- Closes the space behind a robot's screen head and carries two push buttons. Datum: the head's flat back; x and y from the screen's middle, y up the screen, depth to the rear.
- Head: 178 mm wide, top at y = 142; bosses for 3.5 mm tapping screws at (±38, 18) and (±38, 100).
- Shoulder below: its top crosses the head's back at y = −45 and rises to y = −38 at 54 mm depth.
- Inside: cable plugs at (±38, −12) and (−38, 60), needing 46 mm with their bends; a steel bracket on the head's back, 5 mm deep, but up to 12 mm near the shoulder; a camera looking straight up (15° forward of y, as the screen leans back), lens 14 mm wide at (0, 118), depth 27, on a carrier that reaches 51.4 mm deep near y = 97.
- Buttons: emergency stop, 30 mm head, standing 15 mm out; brake release, 19 mm head, flush. Both have 16 mm threads and 30 mm bodies.
- Load: a palm striking the stop, 150 N.
- 3,000 a year. Removed for service.

Plugs, buttons and camera set the depth. The cover is a 2.5 mm ABS shell, 54 mm deep over the plugs: 51.5 mm inside against the 46 they need. A button's 30 mm body then still clears the bracket by about 15 mm for its leads. Around the camera the shell deepens to a 68 mm pod, because the carrier's 51.4 mm would all but touch the lower part, which is 51.5 mm deep inside.

The pod ends at y = 126, hidden behind the head. Its roof has a 26 mm hole above the lens, for a window bonded inside.

The buttons sit on the middle line at y = −10 and 42. That leaves 27.5 mm between their heads, but a hand can still cover both. What keeps a palm on the stop off the release is height: the stop stands 15 mm out and the release is flush. Whether the fingers can still press it is to be tried along with the blow.

Four deep wells take the screws from behind, down to the head's back, and also brace the shell. The cheeks lean in 4° for release; only the camera's hole needs a slide. The 150 N blow is to be tested.

The part in FreeCAD (millimetres):

```python
"""Neck cover. The origin is in the middle of the screen, y up the screen and z out of its front; the head's back is at z = -56, and depth runs from there towards -z."""

import math
import FreeCAD as App
import Part
from FreeCAD import Vector

SIDES = (1, -1)  # the robot's left, then its right
LEAN = 8
ARCH_HALF_DEPTH = 44
WALL = 2.5
ARCH_TOP = 1109
SEAM_GAP = 0.3
HEAD_TILT, HEAD_RISE = 15, 45
HEAD_DEPTH = 56
NECK_SCREWS = [(x * 38, y) for x in SIDES for y in (18, 100)]
NECK_BACK, POD_BACK, POD_TOP = -110, -124, 126
STOP_Y = -10
RELEASE_Y = 42
SKY_WINDOW = -84


def tan(degrees):
    return math.tan(math.radians(degrees))


HEAD_ON_ARCH = App.Placement(
    Vector(0, -ARCH_HALF_DEPTH, ARCH_TOP), App.Rotation(Vector(1, 0, 0), 90 - HEAD_TILT + LEAN)
) * App.Placement(Vector(0, HEAD_RISE, HEAD_DEPTH), App.Rotation())


def region(corners, x):
    """A face across the x axis, through corners (y, z) or (y, z, radius)."""
    points, count, runs = [Vector(x, c[0], c[1]) for c in corners], len(corners), []
    for k, (corner, here) in enumerate(zip(corners, points)):
        if len(corner) < 3 or corner[2] <= 0:
            runs.append((here, None, here))
            continue
        back, ahead = (points[k - 1] - here).normalize(), (points[(k + 1) % count] - here).normalize()
        half = math.acos(back.dot(ahead)) / 2
        reach, bulge = corner[2] / math.tan(half), corner[2] * (1 / math.sin(half) - 1)
        runs.append((here + back * reach, here + (back + ahead).normalize() * bulge, here + ahead * reach))
    edges = []
    for k, (start, middle, end) in enumerate(runs):
        if middle is not None:
            edges.append(Part.Arc(start, middle, end).toShape())
        edges.append(Part.LineSegment(end, runs[(k + 1) % count][0]).toShape())
    return Part.Face(Part.Wire(edges))


def shifted(corners, by):
    """The same line, moved to its left."""
    points, moved = [Vector(c[0], c[1], 0) for c in corners], []
    ways = [(b - a).normalize() for a, b in zip(points, points[1:])]
    for corner, here, before, after in zip(corners, points, ways[:1] + ways, ways + ways[-1:]):
        point = here + Vector(-before.y - after.y, before.x + after.x, 0) * (by / (1 + before.dot(after)))
        radius = corner[2] if len(corner) > 2 else 0
        moved.append((point.x, point.y, radius and radius - by * math.copysign(1, before.cross(after).z)))
    return moved


def peg(tip, way, d, length, draft=0.0):
    """A round that is d across at its tip and widens along way."""
    if draft:
        return Part.makeCone(d / 2, d / 2 + length * tan(draft), length, tip, way)
    return Part.makeCylinder(d / 2, length, tip, way)


def neck_hump(side_view, half_width, inset):
    """A hump on the head's back, with leaning cheeks and round edges."""
    front, back = half_width - inset, half_width - inset - 7
    cheeks = Part.makePolygon([
        Vector(front, -200, -HEAD_DEPTH + 20),
        Vector(back, -200, -HEAD_DEPTH - 80),
        Vector(-back, -200, -HEAD_DEPTH - 80),
        Vector(-front, -200, -HEAD_DEPTH + 20),
        Vector(front, -200, -HEAD_DEPTH + 20),
    ])
    hump = region(shifted(side_view, inset), -80).extrude(Vector(160, 0, 0))
    hump = hump.common(Part.Face(cheeks).extrude(Vector(0, 400, 0)))
    sides = sorted(hump.Faces, key=lambda f: f.CenterOfMass.x)
    edges = [e for e in sides[0].Edges + sides[-1].Edges if e.CenterOfMass.z < -HEAD_DEPTH]
    return hump.makeFillet(7 - inset, edges)


def neck_body(inset):
    front = 10 - HEAD_DEPTH
    roof = [(POD_TOP + (z + HEAD_DEPTH) * tan(2), z) for z in (POD_BACK, front)]
    neck = neck_hump([(-100, front), (-95, NECK_BACK, 9), (95, NECK_BACK, 9), (100, front)], 58, inset)
    pod = neck_hump([(34, front), (70, POD_BACK, 9), (*roof[0], 9), roof[1]], 61.5, inset)
    return neck.fuse(pod).removeSplitter()


def neck_wells(d, floor=0):
    return [peg(Vector(x, y, -HEAD_DEPTH - floor), Vector(0, 0, -1), d, 75, 1) for x, y in NECK_SCREWS]


def make_neck_cover():
    inside = neck_body(WALL)
    for well in neck_wells(12):
        inside = inside.cut(well)
    neck = neck_body(0).cut(inside)
    behind_head = Part.makeBox(400, 400, 200, Vector(-200, -200, -HEAD_DEPTH - 200))
    above_arch = Part.makeBox(400, 400, 400, Vector(-200, -200, ARCH_TOP + SEAM_GAP))
    neck = neck.common(behind_head)
    neck = neck.common(above_arch.transformed(HEAD_ON_ARCH.inverse().toMatrix()))
    # Screw wells, the two buttons' 16 mm holes and the ceiling camera's window
    holes = neck_wells(7.8, WALL)
    holes += [peg(Vector(x, y, -HEAD_DEPTH), Vector(0, 0, -1), 3.9, WALL) for x, y in NECK_SCREWS]
    holes += [Part.makeCylinder(8.1, WALL, Vector(0, y, NECK_BACK)) for y in (STOP_Y, RELEASE_Y)]
    holes.append(peg(Vector(0, POD_TOP - 8, SKY_WINDOW), Vector(0, 1, 0), 26, 10))
    for hole in holes:
        neck = neck.cut(hole)
    return neck


result = make_neck_cover()
Part.show(result)
```
